All of a SCARA forearm stands on this floor; heights count from its underside, distances from the elbow axis. A reducer enters from below (Ø90, twelve M3 on Ø84, seat at 21 mm) and a motor flange from above (Ø54 spigot, four M4 on Ø80, seat at 34 mm). A stop's foot, 46 × 36 × 8 mm, is let in below from 20 mm forward, held by two M5 at 57 mm, ±10 mm, and brings 5 kN. The lift screw's housing (Ø33 pilot, four M4 on Ø46) seats at 29 mm, 212 mm forward; the lift motor's plate has M5 at 70 and 97 mm, ±37 mm, and slides 6 mm. A belt joins their Ø36 pulleys, 2.5 to 17.5 mm up; the motor's has a Ø26 hub that rises through the floor. An upright and its braces take M5 from below at 155 and 124 mm, ±37 mm; two Ø4 dowels at 155 mm, ±22 mm, place the upright. The hood is 102 mm wide inside and ends at 248.5 mm; eight M3 hold it, 32 mm up, at 13, 103 and 193 mm on each side and ±32.5 mm in front. A cable bracket's post stands against a flat 46.4 mm behind the axis, with two M3 29.5 mm up, ±5.5 mm. A jammed tool pulls 370 N at 265 mm; 200 a year.

Many seats at exact heights on one piece call for milling from solid, here 6061-T6. The elbow's two pilots are cut from below in one set-up, so reducer and motor line up.

The floor is 101.5 mm wide and 299 mm long, half round about the elbow, and slips into the hood with 0.25 mm at each side. It is 38 mm high, with a 6 mm rim that takes the hood's screws.

Between the reducer's seat and the motor's deck, 13 mm of metal remains. The belt runs in a 56 mm wide room cut from below, with a shallow recess for a cover plate. Its roof is 14 mm thick under the lift motor and 9 mm under the lift screw. Solid sides almost 23 mm wide carry the bending: under 20 MPa, even through the braces' screw holes. The housing's hole is 1.5 mm larger than its pilot, so the screw can be set parallel to its guides.

The part in CadQuery (millimetres):

```python
"""Forearm floor; x = 0 is the elbow's axis, J2, and z = 0 the underside. Constants that end in _Z are heights above the robot's table, with the underside at 240."""

import math
import cadquery as cq

PITCH = {3: 0.5, 4: 0.7, 5: 0.8, 6: 1, 36: 2}
CLEAR = {3: 3.4, 4: 4.5, 5: 5.5, 6: 6.6}
COUNTERBORE = {4: 8, 5: 9.5, 6: 11}
LEAD_IN = 0.5  # chamfer of pilots and seats
EDGE_BREAK, RIM_BREAK = 0.3, 0.2  # of cut edges that a hand meets; the smaller at the rims of holes and recesses
DOWEL_D = 4
SLIP = 0.03
SEAL_GROOVES = {1: (1.5, 0.8), 1.5: (2, 1.2)}  # width and depth by the O-ring's cord, which is squeezed by a fifth; an O-ring is (bore, cord)


class Hat:
    """Catalogue sizes of a hat-type strain wave unit with its crossed roller bearing (the SHF-2SH pattern); lengths count from the seat of its brim."""

    def __init__(self, d, pcd, screw, length, brim_seal):
        self.d = d
        self.pcd = pcd
        self.screw = screw
        self.length = length
        self.brim_seal = brim_seal


HAT_SCREWS = 12
ARM_Z = 177
ARM_H = 60
ELBOW_SINK = 5
J2_HAT = Hat(d=90, pcd=84, screw=3, length=29, brim_seal=(75, 1.5))
J2_HAT_Z = ARM_Z + ARM_H - ELBOW_SINK + J2_HAT.length
J2_FLANGE_PCD = 80
J2_FLANGE_THREAD = 8.5
J2_SPIGOT = 54
J2_FLANGE_SEAL = (58, 1.5)
FOOT_X = (20, 66)
FOOT_SPAN = 36
FOOT_CORNER = 5
FOOT_DEPTH = 8
FOOT_THREAD = 13
FOOT_SCREWS = [(57, -10), (57, 10)]
HOOD_FRONT = 250
HOOD_W = 105
HOOD_Z = 265
HOOD_T = 1.5
HOOD_SCREW_Z, HOOD_SIDE_SCREWS, HOOD_FRONT_SCREWS = 272, (13, 103, 193), (-32.5, 32.5)
HOOD_PLAY = 0.25
BACK_STANDOFF_L = 6
BACK_SAG = 0.1
FLOOR_Z, FLOOR_H = 240, 38
FLOOR_R = HOOD_W / 2 - HOOD_T - HOOD_PLAY
FLOOR_FRONT = HOOD_FRONT - HOOD_T - HOOD_PLAY
FLOOR_RIM, DECK_Z, REAR_DECK_Z, REAR_DECK_END, TRAY_CORNER = 6, 269, 274, 110, 8.5
LEDGE_Z, RIM_RELIEF, RIM_TAPER_X, RIM_THREAD = HOOD_Z - 0.5, 2, 205, 5  # under the hood the rim is drawn in at the back and the front corners
BELT_ROOM_W, BELT_ROOM_X, BELT_ROOM_Z, PULLEY_WAY = 56, 102, 260, 30
BELT_COVER_X, BELT_COVER_W, BELT_COVER_T, BELT_COVER_R = (68, 244), 88, 1.5, 10
BELT_COVER_SCREWS, BUTTON_THREAD = [(x, y) for x in (80, 140, 234) for y in (-38, 38)], 8
FRAME_SCREW_SINK = 11
POST_X = BACK_STANDOFF_L + BACK_SAG - HOOD_W / 2
POST_SCREW_Y = 5.5
POST_SCREW_Z = 269.5
POST_THREAD = 7
SCREW_X = 212
UPRIGHT_X = 150
UPRIGHT_T = 10
UPRIGHT_DOWEL_Y = 22
FRAME_Y = 37
GUSSET_SCREW_X = 124
FRAME_SCREWS = [(x, side * FRAME_Y) for x in (UPRIGHT_X + UPRIGHT_T / 2, GUSSET_SCREW_X) for side in (-1, 1)]
FRAME_DOWELS = [(UPRIGHT_X + UPRIGHT_T / 2, side * UPRIGHT_DOWEL_Y) for side in (-1, 1)]
HOUSING_PILOT = 33
HOUSING_PCD = 46
HOUSING_ROOM_D, HOUSING_HOLE = HOUSING_PILOT + 1.5, 4.8  # the housing floats on the deck until the screw is set to the rails
BELT_PITCH = 5
BELT_TEETH = 66
PULLEY_TEETH = 20
BELT_CENTRES = (BELT_TEETH - PULLEY_TEETH) * BELT_PITCH / 2
Z_SERVO_X = SCREW_X - BELT_CENTRES
MOUNT_SLOTS = [(x, side * FRAME_Y) for x in (-27, 0) for side in (-1, 1)]
MOUNT_TRAVEL = 6


def turned(*outline):
    """A solid of revolution about z, from its (radius, z) outline."""
    return cq.Workplane("XZ").polyline(outline).close().revolve(360, (0, 0, 0), (0, 1, 0))


def bore(d, depth, lead=0):
    """A flat-bottomed or through bore that goes down from where it is placed, with a lead-in if it is a seat."""
    mouth = [(d / 2 + lead, 0), (d / 2, -lead)] if lead else [(d / 2, 0)]
    return turned((0, 0), *mouth, (d / 2, -depth), (0, -depth))


def drill_depth(d, thread):
    """Full-diameter depth of the tap drill under a blind thread."""
    return thread + 2 * PITCH[d]


def tapped_hole(d, thread):
    """A blind metric thread, with the tap drill's run-out and point below it."""
    core, depth = (d - PITCH[d]) / 2, drill_depth(d, thread)
    return turned((0, 0), (d / 2, 0), (d / 2, -thread), (core, -thread), (core, -depth), (0, -depth - 0.36 * core))


def seal_groove(seal):
    """The face groove that seats an O-ring."""
    width, depth = SEAL_GROOVES[seal[1]]
    inner, outer = ((sum(seal) + side * width) / 2 for side in (-1, 1))
    return turned((inner, 0), (outer, 0), (outer, -depth), (inner, -depth))


DOWN = (0, 0, -1)
FRONT = (1, 0, 0)
BACK = (-1, 0, 0)


def at(places, tool):
    """Copies of a tool, one at each place."""
    return cq.Workplane().newObject([tool.val().moved(place) for place in places])


def facing(point, way):
    """A place on a face whose outward normal is way."""
    return cq.Location(cq.Plane(origin=point, normal=way))


def on_top(points, z):
    return [cq.Location((x, y, z)) for x, y in points]


def underneath(points, z):
    return [facing((x, y, z), DOWN) for x, y in points]


def on_end(points, x, way, rise=0):
    """Places on a face across x, from (y, z)."""
    return [facing((x, y, z + rise), way) for y, z in points]


def ring(pcd, count, start=0, x=0):
    """Points of a bolt circle."""
    return [(x + pcd / 2 * math.cos(a), pcd / 2 * math.sin(a)) for a in (math.radians(start + 360 * k / count) for k in range(count))]


def pair(y, z=0):
    return [(-y, z), (y, z)]


def d_shape(r, front, corner, z, height):
    """The forearm's plan, extruded: half round about J2, square at the front."""
    return (
        cq.Workplane("XY", origin=(0, 0, z))
        .moveTo(0, -r)
        .lineTo(front, -r)
        .lineTo(front, r)
        .lineTo(0, r)
        .threePointArc((-r, 0), (0, -r))
        .close()
        .extrude(height)
        .edges("|Z and >X")
        .fillet(corner)
    )


def rounded_block(x, width, corner, z, height):
    """A block between two x, with rounded upright edges."""
    return (
        cq.Workplane("XY", origin=(sum(x) / 2, 0, z))
        .rect(x[1] - x[0], width)
        .extrude(height)
        .edges("|Z")
        .fillet(corner)
    )


def recessed(body, x, width, corner, depth, edge_break):
    """The body with a rounded recess in its underside, its rim broken."""
    rim = cq.selectors.BoxSelector((x[0] - 1, -width / 2 - 1, -1), (x[1] + 1, width / 2 + 1, 1))
    return body.cut(rounded_block(x, width, corner, 0, depth)).faces("<Z").edges(rim).chamfer(edge_break)


J2_HAT_HOLES = ring(J2_HAT.pcd, HAT_SCREWS, -15)
J2_FLANGE_HOLES = ring(J2_FLANGE_PCD, 4)
HOUSING_HOLES = ring(HOUSING_PCD, 4, x=SCREW_X)


def rim_block(z, height):
    """The hood bears only where its screws are; the flat at the back seats the bracket's post."""
    behind_post = (
        cq.Workplane("XY", origin=(POST_X - HOOD_W / 2, 0, z))
        .rect(HOOD_W, HOOD_W)
        .extrude(height)
    )
    return (
        cq.Workplane("XY", origin=(0, 0, z))
        .moveTo(RIM_RELIEF, -FLOOR_R)
        .lineTo(RIM_TAPER_X, -FLOOR_R)
        .lineTo(FLOOR_FRONT, -FLOOR_R + RIM_RELIEF)
        .lineTo(FLOOR_FRONT, FLOOR_R - RIM_RELIEF)
        .lineTo(RIM_TAPER_X, FLOOR_R)
        .lineTo(RIM_RELIEF, FLOOR_R)
        .threePointArc((RIM_RELIEF - FLOOR_R, 0), (RIM_RELIEF, -FLOOR_R))
        .close()
        .extrude(height)
        .edges("|Z and >X")
        .fillet(RIM_RELIEF)
        .cut(behind_post)
    )


def hood_screw_places(side, front, z):
    """Three along each side, two at the front."""
    return [facing((x, s * side, z), (0, s, 0)) for s in (-1, 1) for x in HOOD_SIDE_SCREWS] + [facing((front, y, z), FRONT) for y in HOOD_FRONT_SCREWS]


MOUNT_SCREWS = [(Z_SERVO_X + x, y) for x, y in MOUNT_SLOTS]
MOUNT_THREAD = 13
RIM_PLACES = hood_screw_places(FLOOR_R, FLOOR_FRONT, HOOD_SCREW_Z - FLOOR_Z)
BLIND_RIM_PLACES, OPEN_RIM_PLACES = ([p for p in RIM_PLACES if (p.toTuple()[0][0] < REAR_DECK_END) == blind] for blind in (True, False))
POST_SCREWS = pair(POST_SCREW_Y, POST_SCREW_Z)

deck, rear_deck, ledge, seat, ceiling = (z - FLOOR_Z for z in (DECK_Z, REAR_DECK_Z, LEDGE_Z, J2_HAT_Z, BELT_ROOM_Z))
tray = d_shape(FLOOR_R - FLOOR_RIM, FLOOR_FRONT - FLOOR_RIM, TRAY_CORNER, rear_deck, FLOOR_H)
front_deck = rounded_block((REAR_DECK_END, FLOOR_FRONT - FLOOR_RIM), 2 * (FLOOR_R - FLOOR_RIM), TRAY_CORNER, deck, FLOOR_H)
floor = (
    d_shape(FLOOR_R, FLOOR_FRONT, 1, 0, ledge)
    .faces("<Z")
    .edges()
    .chamfer(LEAD_IN)
    .union(rim_block(ledge, FLOOR_H - ledge))
    .cut(tray)
    .cut(front_deck)
    .faces(">Z")
    .edges()
    .chamfer(EDGE_BREAK)
)

# J2: the striker and the reducer below, the motor flange above
floor = recessed(floor, FOOT_X, FOOT_SPAN, FOOT_CORNER, FOOT_DEPTH, EDGE_BREAK)
floor = (
    floor.cut(at(underneath(FOOT_SCREWS, FOOT_DEPTH), tapped_hole(5, FOOT_THREAD)))
    .cut(at([facing((0, 0, 0), DOWN)], bore(J2_HAT.d, seat, LEAD_IN)))
    .cut(at([facing((0, 0, seat), DOWN)], seal_groove(J2_HAT.brim_seal)))
    .cut(bore(J2_SPIGOT, rear_deck, LEAD_IN).translate((0, 0, rear_deck)))
    .cut(seal_groove(J2_FLANGE_SEAL).translate((0, 0, rear_deck)))
    .cut(at(on_top(J2_FLANGE_HOLES, rear_deck), tapped_hole(4, J2_FLANGE_THREAD)))
    .cut(at(on_top(J2_HAT_HOLES, rear_deck), bore(J2_HAT.screw, rear_deck - seat)))
)

# belt drive
floor = recessed(floor, BELT_COVER_X, BELT_COVER_W, BELT_COVER_R, BELT_COVER_T, RIM_BREAK)
belt_room = (
    cq.Workplane("XY", origin=((BELT_ROOM_X + SCREW_X) / 2, 0, 0))
    .slot2D(SCREW_X - BELT_ROOM_X + BELT_ROOM_W, BELT_ROOM_W)
    .extrude(ceiling)
)
pulley_way = (
    cq.Workplane("XY", origin=(Z_SERVO_X, 0, ceiling))
    .slot2D(MOUNT_TRAVEL + PULLEY_WAY, PULLEY_WAY)
    .extrude(rear_deck - ceiling)
)
floor = (
    floor.cut(belt_room)
    .cut(pulley_way)
    .cut(at(underneath(BELT_COVER_SCREWS, BELT_COVER_T), tapped_hole(3, BUTTON_THREAD)))
    .cut(at(on_top(MOUNT_SCREWS, rear_deck), tapped_hole(5, MOUNT_THREAD)))
)

# slide
floor = (
    floor.cut(bore(HOUSING_ROOM_D, deck, LEAD_IN).translate((SCREW_X, 0, deck)))
    .cut(at(on_top(HOUSING_HOLES, deck), bore(HOUSING_HOLE, deck - ceiling)))
    .cut(at(underneath(FRAME_SCREWS, 0), bore(COUNTERBORE[5], FRAME_SCREW_SINK)))
    .cut(at(underneath(FRAME_SCREWS, 0), bore(CLEAR[5], deck)))
    .cut(at(on_top(FRAME_DOWELS, deck), bore(DOWEL_D + SLIP, deck - ceiling, 0.3)))
)

# hood and bracket
floor = (
    floor.cut(at(BLIND_RIM_PLACES, tapped_hole(3, RIM_THREAD)))
    .cut(at(OPEN_RIM_PLACES, bore(3, FLOOR_RIM + 1)))
    .cut(at(on_end(POST_SCREWS, POST_X, BACK, -FLOOR_Z), tapped_hole(3, POST_THREAD)))
)

result = floor
```
